Four of these members run lengthwise in the bottom of a wafer washer's base, between two end sills 100 mm wide and 50 mm high that stand 965 mm apart; 160 are needed a year. Measured from the near end, and 50 mm from the left edge unless noted, the second sill takes an M6 screw of the pump pan at 330 mm and M5 screws of a duct stand at 730 and 780 mm (66 mm from the edge); the third takes M5 screws of the controller's cradle at 22 and 112 mm (55 mm from the edge), an M5 earth screw at 220 mm, the pan's other M6 at 590 mm and a second duct stand like the first; the fourth takes the cradle's last M5 at 166 mm. The outer two each carry a 40 mm square post that starts at 515 mm, and 65 mm from the left edge on the first sill, which it overhangs by 5 mm, or 60 mm on the fourth; each post may bring down a quarter of the machine's 750 kg.

The feet are under the end sills, so this sill has to span the 965 mm between them. It is a sawn length of S235 tube, 100 x 50 x 4 mm, the same height as the end sills, so that posts and equipment stand on one level. A quarter of 750 kg is 1,840 N; at mid-span it gives 1,840 × 965/4/18,300 = 24 MPa, which is low for this steel. The posts stand up to 35 mm off the sill's middle, and the twist adds only 1,840 × 35/2/(2 × 96 × 46 × 4) = 0.9 MPa of shear. The first post's right wall hangs clear of the sill, so that post is welded to it along the other three.

The equipment differs from sill to sill, but none of the screw places clash. All eight threads, six M5 and two M6, are therefore in every sill, and the welder can't pick a wrong one. He could still turn one end for end, which would misplace every thread, so the end with a thread 22 mm from it is marked as the near end. At 160 a year that costs a few spare holes and saves three variants.

The threads are cut straight into the top wall, where 4 mm gives an M5 screw five turns and an M6 four. The tube is powder coated after welding. The threads are plugged for that, and on the third sill a 15 mm circle round the earth screw's thread is masked, so that the earth lug lies on bare metal.

CAD program (build123d, mm):

```python
"""Long sill."""

from collections import namedtuple
from build123d import *

X, Y, Z = Vector(1, 0, 0), Vector(0, 1, 0), Vector(0, 0, 1)
ADD, CUT = Mode.ADD, Mode.SUBTRACT
HERE = [Location()]
WIDTH = 1350
LENGTH = 1165
TIMBER = (250, 62, 112)
SILL_W, SILL_H, FRAME_WALL = 100, 50, 4
SILL_Z = TIMBER[2]
FLOOR_Z = SILL_Z + SILL_H
SILL_XS = (0, 435, 897, WIDTH - SILL_W)
DUCT_Y = 855
PUMP_PAN = (492, 430)
PUMP_PLATE_T = 25
PAN_RIM = 30
CONTROLLER = (470, 190, 468)
CAP = "ISO4762"
BUTTON = "ISO7380"
GRUB = "ISO4026"
PITCH = {3: 0.5, 4: 0.7, 5: 0.8, 6: 1, 8: 1.25, 16: 2}
CLEARANCE = {3: 3.4, 4: 4.5, 5: 5.5, 6: 6.6, 8: 9}
HEADS = {  # across, high, key
    CAP: {3: (5.5, 3, 2.5), 4: (7, 4, 3), 5: (8.5, 5, 4), 6: (10, 6, 5), 8: (13, 8, 6)},
    BUTTON: {3: (5.7, 1.65, 2), 4: (7.6, 2.2, 2.5), 5: (9.5, 2.75, 3)},
    GRUB: {3: (3, 0, 1.5), 4: (4, 0, 2)},
}
Screws = namedtuple("Screws", "kind d length grip sink places")


def grid(xs, ys, zs):
    return [(x, y, z) for x in xs for y in ys for z in zs]


def spots(xs, ys, zs):
    return [Pos(p) for p in grid(xs, ys, zs)]


def both(v):
    return (-v, v)


def each(outer, *inner):
    """The inner places, repeated in each outer one."""
    return [a * b for a in outer for b in inner]


def screws(kind, d, length, grip, way, points, on=HERE, sink=0):
    """Screws whose heads bear at the points and whose shanks point along way, clear for grip and then in thread."""
    return Screws(kind, d, length, grip, sink, each(on, *(Location(Plane(p, z_dir=-way)) for p in points)))


def within(outer, group):
    return group._replace(places=each(outer, *group.places))


def outline(plane, corners):
    """A sketch through corners (u, v), or (u, v, radius) where it is rounded."""
    with BuildSketch(plane) as shape:
        turn = sum(a[0] * b[1] - a[1] * b[0] for a, b in zip(corners, [*corners[1:], corners[0]]))
        Polygon(*(c[:2] for c in (corners if turn > 0 else corners[::-1])), align=None)
        for radius in sorted({c[2] for c in corners if len(c) > 2 and c[2]}):
            fillet([shape.vertices().sort_by_distance((c[0], c[1], 0))[0] for c in corners if c[2:] == (radius,)], radius)
    return shape.sketch


def prism(axis, start, end, corners, mode=ADD):
    """An outline extruded along an axis. Its corners are (y, z) along X, (x, z) along Y and (x, y) along Z."""
    plane = Plane.YZ.offset(start) if axis == X else Plane.XZ.offset(-start) if axis == Y else Plane.XY.offset(start)
    extrude(outline(plane, corners), amount=end - start, dir=axis, mode=mode)


def oblong(u0, u1, v0, v1, radius):
    return [(u0, v0, radius), (u1, v0, radius), (u1, v1, radius), (u0, v1, radius)]


def bore_for(group, on, d, top, depth):
    places = [seat.inverse() * place * Pos(0, 0, top) for seat in on for place in group.places]
    distinct = {tuple(round(v, 2) + 0 for v in (*p.position, *p.z_axis.direction)): p for p in places}
    with Locations(*distinct.values()):
        Cylinder(d / 2, depth, align=(Align.CENTER, Align.CENTER, Align.MAX), mode=CUT)


def clear(*groups, on=HERE):
    """Clearance holes and counterbores for these screws, in a piece that stands at the places on."""
    for group in groups:
        bore_for(group, on, CLEARANCE[group.d], 0, group.grip)
        if group.sink:
            bore_for(group, on, HEADS[group.kind][group.d][0] + 1, group.sink, group.sink)


def tap(*groups, on=HERE, pitches=3):
    """Tapped holes for these screws, so many pitches deeper than their tips."""
    for group in groups:
        bore_for(group, on, group.d, -group.grip, group.length - group.grip + pitches * PITCH[group.d])


LONG_SILLS = spots(SILL_XS, [SILL_W], [SILL_Z])
DUCT_STANDS = [Pos(x + SILL_W / 2, DUCT_Y, FLOOR_Z) * Rot(0, 0, 90) for x in SILL_XS[1:3]]
PAN_X = 470
PAN_Y = 370
PUMP_PLATE = [Pos(PAN_X, PAN_Y, FLOOR_Z)]
STAND_SCREWS = screws(CAP, 5, 10, 2, -Z, grid(both(25), [-16], [2]))
PUMP_PLATE_SCREWS = screws(CAP, 6, 20, 14, -Z, [(PAN_RIM / 2, 60, 14), (PUMP_PAN[0] - PAN_RIM / 2, 320, 14)], PUMP_PLATE, PUMP_PLATE_T - 14)
CONTROLLER_AT = [Pos(964, 62, FLOOR_Z + 2)]
CRADLE_TAB_XS = (290, 382)
CRADLE_SCREWS = screws(BUTTON, 5, 10, 2, -Z, [(-12, 60, 0), (-12, 150, 0), (sum(CRADLE_TAB_XS) / 2, CONTROLLER[1] + 14, 0)], CONTROLLER_AT)
FRAME_EARTH_SCREW = screws(CAP, 5, 10, 0, -Z, [(SILL_XS[2] + SILL_W / 2, 320, FLOOR_Z)])
size = (SILL_W, LENGTH - 2 * SILL_W, SILL_H)
wall = FRAME_WALL
on = LONG_SILLS
tapped = [CRADLE_SCREWS, PUMP_PLATE_SCREWS, FRAME_EARTH_SCREW, within(DUCT_STANDS, STAND_SCREWS)]
cleared = ()

along = size.index(max(size))
w, h = (s for k, s in enumerate(size) if k != along)
with BuildPart() as tube:
    prism((X, Y, Z)[along], 0, size[along], oblong(0, w, 0, h, 1.5 * wall))
    prism((X, Y, Z)[along], 0, size[along], oblong(wall, w - wall, wall, h - wall, wall / 2), CUT)
    tap(*tapped, on=on)
    clear(*cleared, on=on)

result = tube.part
```
